At the back of a small orchard robot, two upright steel plates hold the rear axle. Their inner faces are 175.4 mm apart. Design the member that ties them together low down and carries a sheet guard behind the axle.

Take the middle between the plates as datum. The guard is fixed by two M6 screws at 56 mm to either side, on a vertical face that looks to the rear. Only that side can be reached once the frame is finished. Lengthwise there are 32 mm between the gearbox and the plates' rear edge.

If the robot backs into a post, the guard passes on about 1,000 N. Plates and frame are welded mild steel, coated afterwards, and live in mud and rain. Thirty a year.

The guard's screws can't have nuts behind them, because only the rear face is open. A tube with rivet nuts solves that: they go in from outside, after coating.

The piece is 25.4 mm square S235 tube with a 2.1 mm wall, sawn to 175.4 mm so that it fits between the plates and is welded to both. It leaves more than 6 mm of the 32 mm free. Two 9 mm holes, countersunk to 11 mm, go through the rear wall only, 56 mm to either side of the middle. The countersinks let the nuts' heads lie flush, so the guard sits flat.

In a knock that both screws share, each passes on 500 N, 31.7 mm from the nearer plate, which makes 15,900 N mm. Even with a hole in one wall the stress is only about 16 MPa. A post in the middle is worse, because there the guard presses on the tube itself: 1,000 N x 175.4 mm / 4 makes 43,900 N mm. On the full section's 1,340 mm³, with its corners rounded, that is about 33 MPa, still far below the 235 MPa at which S235 yields. Tapping the wall directly would leave barely two turns of M6 thread.

The part in build123d (millimetres):

```python
"""Tail tube. It lies along z, from the left plate's inner face; its -y side looks to the rear."""

from build123d import *

TUBE = 25.4
TUBE_WALL = 3.175
FRAME_WALL = 2.1  # of the steel tubes
RIVET_NUT = (9, 11, 13)  # M6, countersunk: hole, head, length as set
SIDES = (-1, 1)  # left, right
BACKBONE_Y = 75
BACKBONE_SIDE = BACKBONE_Y + TUBE / 2
GUARD_SCREW_Y = 56


def raised(sketch, start, end, plane=Plane.XY, mode=Mode.ADD):
    """Extrudes a sketch between two levels of a plane."""
    extrude(plane.offset(start) * sketch, amount=end - start, dir=plane.z_dir, mode=mode)


def rivet_holes(points, face, plane):
    """Countersunk holes for rivet nuts, through the one wall of a tube that lies below the level face."""
    with Locations(*[plane.location * Pos(*point, face) for point in points]):
        CounterSinkHole(RIVET_NUT[0] / 2, RIVET_NUT[1] / 2, depth=TUBE_WALL + 1, counter_sink_angle=90)


ACROSS = Plane((0, 0, 0), (1, 0, 0), (0, -1, 0))  # x, z; levels are -y


def tube(width, height, length, wall=FRAME_WALL):
    """Box section along z, from 0."""
    with BuildSketch() as section:
        RectangleRounded(width, height, wall + 0.5)
        RectangleRounded(width - 2 * wall, height - 2 * wall, 0.5, mode=Mode.SUBTRACT)
    raised(section.sketch, 0, length)


length = 2 * BACKBONE_SIDE
nuts = [(ACROSS, BACKBONE_SIDE + side * GUARD_SCREW_Y) for side in SIDES]

with BuildPart() as piece:
    tube(TUBE, TUBE, length)
    for plane, z in nuts:
        rivet_holes([(0, z)], TUBE / 2, plane)

result = piece.part
```
